This pinion takes the power off a tiny servo motor and drives the first wheel of a greased gear train. Heights are from the motor's front face.

- Shaft: 0.5 mm, ending at 1.35 mm. Its top 1.0 mm is knurled, 0.54 mm over eight ridges.
- Motor nose: 1.6 mm across, 0.1 mm high.
- Wheel: 25 teeth, module 0.15, 20° pressure angle, profile shift +0.05, addendum 1.1 modules. Its face lies from 0.8 to 1.25 mm, and its axis is 2.55 mm away. The wheel must turn 3.125 times slower.
- Room: a round window in the case, 2.7 mm across.

The motor stalls at 0.2 mN m and can reach 58,000 rpm. The pinion must never slip on the shaft. Quantity: 300,000 a year.

A ratio of 3.125 against 25 teeth gives eight teeth. A profile shift of +0.35 thickens their roots and leaves a root circle of 0.93 mm. Round the 0.48 mm bore that is a wall of 0.22 mm.

The bore is smaller than the 0.54 mm knurl, so the ridges bite in and carry the torque without glue. Tooth load is only 0.2 mN m / 0.6 mm = 0.33 N, so PA6 is strong enough; it also runs quietly and adds little inertia.

The pinion is 1.15 mm long and ends level with the shaft. Its teeth cover the wheel's face with 0.15 mm to spare below and 0.1 mm above. Under them a plain collar, 1.65 mm across and 0.45 mm high, stiffens the pressed end. It is injection-moulded and gated on the collar's rim, where the window leaves just over 0.5 mm for the gate's stub and no tooth is touched.

The model, in CadQuery:

```python
"""Motor pinion. z = 0 is the collar's lower end, 0.2 mm above the motor's front face."""

import math
import cadquery as cq

PRESSURE_ANGLE, TIP_CLEARANCE = 20, 0.15
MODULES = (0.15, 0.15, 0.2, 0.2, 0.25)
PINIONS = ((8, 0.35, 0.95), (8, 0.4, 0.95), (8, 0.4, 0.95), (8, 0.4, 0.95), (7, 0.7, 0.75))  # teeth, shift, addendum
WHEELS = ((25, 0.05, 1.1), (30, -0.05, 1.15), (20, 0.15, 1.05), (20, 0.15, 1.05), (23, -0.2, 1.3))
PIN_LEAD_IN = 0.06
PINION_L, PINION_COLLAR_D, PINION_COLLAR_H, PINION_BORE = 1.15, 1.65, 0.45, 0.48  # the collar leaves room for its gate's stub in the window


def polar(r, degrees):
    return (r * math.cos(math.radians(degrees)), r * math.sin(math.radians(degrees)))


def teeth(workplane, module, count, shift, addendum, mating_addendum):
    """Involute spur teeth with round roots; a tooth points along +x."""
    alpha = math.radians(PRESSURE_ANGLE)
    pitch_r = module * count / 2
    base, tip = pitch_r * math.cos(alpha), pitch_r + module * (addendum + shift)
    root = tip - module * (addendum + mating_addendum + TIP_CLEARANCE)
    foot = max(base, root + module / 2)

    def half(r):
        roll = math.acos(base / r)
        return math.degrees((math.pi / 2 + 2 * shift * math.tan(alpha)) / count + math.tan(alpha) - alpha - math.tan(roll) + roll)

    flank, step = [foot + (tip - foot) * part for part in (0, 0.1, 0.3, 0.6, 1)], 360 / count
    outline = workplane.moveTo(*polar(foot, -half(foot)))
    for a in (k * step for k in range(count)):
        outline = (
            outline.spline([polar(r, a - half(r)) for r in flank[1:]], includeCurrent=True)
            .lineTo(*polar(tip, a + half(tip)))
            .spline([polar(r, a + half(r)) for r in flank[-2::-1]], includeCurrent=True)
            .threePointArc(polar(root, a + step / 2), polar(foot, a + step - half(foot)))
        )
    return outline.close()


def pinion_teeth(workplane, mesh):
    return teeth(workplane, MODULES[mesh], *PINIONS[mesh], WHEELS[mesh][2])


toothed = pinion_teeth(cq.Workplane("XY", origin=(0, 0, PINION_COLLAR_H)), 0).extrude(PINION_L - PINION_COLLAR_H)

pinion = (
    cq.Workplane("XY")
    .circle(PINION_COLLAR_D / 2)
    .extrude(PINION_COLLAR_H)
    .union(toothed)
    .cut(cq.Workplane("XY").circle(PINION_BORE / 2).extrude(PINION_L))
    .faces("<Z")
    .edges(cq.selectors.RadiusNthSelector(0))
    .chamfer(PIN_LEAD_IN)
)

result = pinion
```
